Background: a motor coil is wound on a single iron tooth, and the next tooth's coil lies beside it in the same slot. One of these parts on each flank of the tooth insulates the coil from the iron and from its neighbour.

Seen along the motor's axis, measured from that axis and the tooth's centreline:
- tooth flank 2.3 mm from the centreline, shoe at 17.8 mm, yoke at 23.8 mm, iron corners R0.4;
- the slot's middle plane lies 15° from the centreline, and the neighbour's liner begins there;
- the iron is 20 mm long; moulded end pieces, flush with these faces, continue it at both ends;
- the coil is wound with the liner already in place, from the open side;
- 283 V, about 115 °C, potted in epoxy afterwards;
- every 0.1 mm of thickness is lost to copper;
- 480,000 a year.

Copper needs the room, so a thin film does better here than a moulded wall. I use 0.22 mm PET, formed hot over a bar as an open channel and trimmed. PET bears the 115 °C.

The film follows shoe, flank and yoke, and its bends have R0.4 outside, to lie in the iron's corners. It is 23 mm long, so it stands 1.5 mm out at each end and laps the end pieces. No bare iron edge faces the wire.

The channel stays open for winding. Then two flaps are folded in along the slot's middle: one from the shoe, 4.3 mm deep, and one from the yoke, 3 mm deep. They overlap by 1.5 mm and close the sleeve round the coil. Each liner keeps 0.03 mm from the middle plane, so two neighbours fit side by side, with at least two films between their coils.

The part in CadQuery (millimetres):

```python
"""Slot liner. A sleeve of film round one side of a coil, which also parts it from its neighbour; its two flaps are folded in after winding."""

from math import cos, radians, tan
import cadquery as cq

SLOTS, SHEETS, SHEET_T = 12, 40, 0.5
SLOT_PITCH = 360 / SLOTS
STACK_L = SHEETS * SHEET_T
TOOTH_W = 4.6
SHOE_AT = 17.8
YOKE_AT = 23.8
SLOT_R = 0.4
LINER_T, LINER_OVER, LINER_GAP, LINER_FLAPS = 0.22, 1.5, 0.03, (4.3, 3)  # it overhangs the iron at each end, and laps the insulator there
LINER_L = STACK_L + 2 * LINER_OVER


def slope(length, angle):
    return length * tan(radians(angle))


def liner_corners():
    """The middle of the liner's film: its flap down the middle of the slot, then along shoe, tooth and yoke, and a lip that the flap laps."""
    half, skin = SLOT_PITCH / 2, LINER_T / 2
    flank, shoe, yoke, flap = TOOTH_W / 2 + skin, SHOE_AT + skin, YOKE_AT - skin, LINER_GAP + skin

    def in_slot(y, off):
        return slope(y, half) - off / cos(radians(half)), y

    lip = flap + LINER_T + 0.02
    return [in_slot(shoe + LINER_FLAPS[0], flap), in_slot(shoe, flap), (flank, shoe), (flank, yoke), in_slot(yoke, lip), in_slot(yoke - LINER_FLAPS[1], lip)]


corners = [cq.Vector(x, y, 0) for x, y in liner_corners()]
path = cq.Wire.makePolygon(corners).fillet(SLOT_R - LINER_T / 2)

liner = (
    cq.Workplane(cq.Plane(origin=corners[0], xDir=(0, 0, 1), normal=corners[1] - corners[0]))
    .rect(LINER_L, LINER_T)
    .sweep(path)
)

result = liner
```
